A telescopic fork slides out of both ends of a flat base plate. This part guards the base's end edge, 40 a year. Datum: the base's top face and the fork's centre line.
- Base: 10 mm thick, 540 mm wide; M5 threads in its end edge at ±200 mm, 5 mm below the top face.
- The sliding member passes over the base, 210 mm wide, its underside 7 mm above the top face. It must never touch.
- A toothed rack, 20 mm wide and 20 mm high, lies on the top face, its middle 63.5 mm to one side of the centre line. The sliding member is hollow beneath, between two side bars, and so clears it. It juts 7.3 mm past the base at each end.
- Square posts stand on the base from 230 to 270 mm each side, flush with its end.
- When the whole fork travels past a storage rack, reflectors on the rack pass 17 mm from the base's end.
- Loads: only knocks from a misplaced bin.
- Indoors.

The gap to the reflectors sets the thickness. A 6 mm plate with M5 button heads takes about 9 mm of the 17 and leaves 8 for running clearance, while 6 mm of S235 is stout enough for a bin's knock.

The plate is cut by laser, 540 x 48 mm, as wide as the base. It hangs 16 mm below the base and rises 22 mm above its top face, so the edge is covered from both sides and the upper corners lie against the posts.

The sliding member has to pass, and the rack's ends lie across the plate, so a notch 256 mm wide is cut down to just below the base's top face, 0.5 mm clear of the rack. That leaves 23 mm each side of the member and its full 7 mm beneath. Two 5.5 mm holes take the screws, and the plate is symmetrical, so it fits either end.

The model, in build123d:

```python
"""Fork end plate. The base's top face is z = 418 (BASE_Z), the fork's centre line y = 0, and the base's end x = 0."""

from build123d import *

ARM_Z = (335, 408)
BASE = (310, 270)
BASE_T = 10
BASE_Z = ARM_Z[1] + BASE_T
MIDDLE_Z = 468
TOP_Z, FORK_TOP = 2 * MIDDLE_Z - BASE_Z, (128, 8)
END_PLATE_T, END_PLATE_Z, END_PLATE_SCREW = 6, (392, 440), 200
CLEAR = {3: 3.4, 4: 4.5, 5: 5.5, 6: 6.6, 8: 9, 10: 11, 12: 13.5, 16: 17.5}
CUT = Mode.SUBTRACT


def both(size):
    return -size, size


def grid(us, vs):
    return [(u, v) for u in us for v in vs]


def span(u0, u1, v0, v1, r=0, mode=Mode.ADD):
    """A rectangle between its edges."""
    with Locations(((u0 + u1) / 2, (v0 + v1) / 2)):
        if r:
            RectangleRounded(abs(u1 - u0), abs(v1 - v0), r, mode=mode)
        else:
            Rectangle(abs(u1 - u0), abs(v1 - v0), mode=mode)


def holes(points, d):
    with Locations(*points):
        Circle(d / 2, mode=CUT)


with BuildPart() as plate:
    with BuildSketch(Plane.YZ):
        span(*both(BASE[1]), *END_PLATE_Z, 3)
        span(*both(FORK_TOP[0]), BASE_Z - 0.5, TOP_Z, 3, CUT)
        holes(grid(both(END_PLATE_SCREW), [BASE_Z - BASE_T / 2]), CLEAR[5])
    extrude(amount=END_PLATE_T)

result = plate.part
```
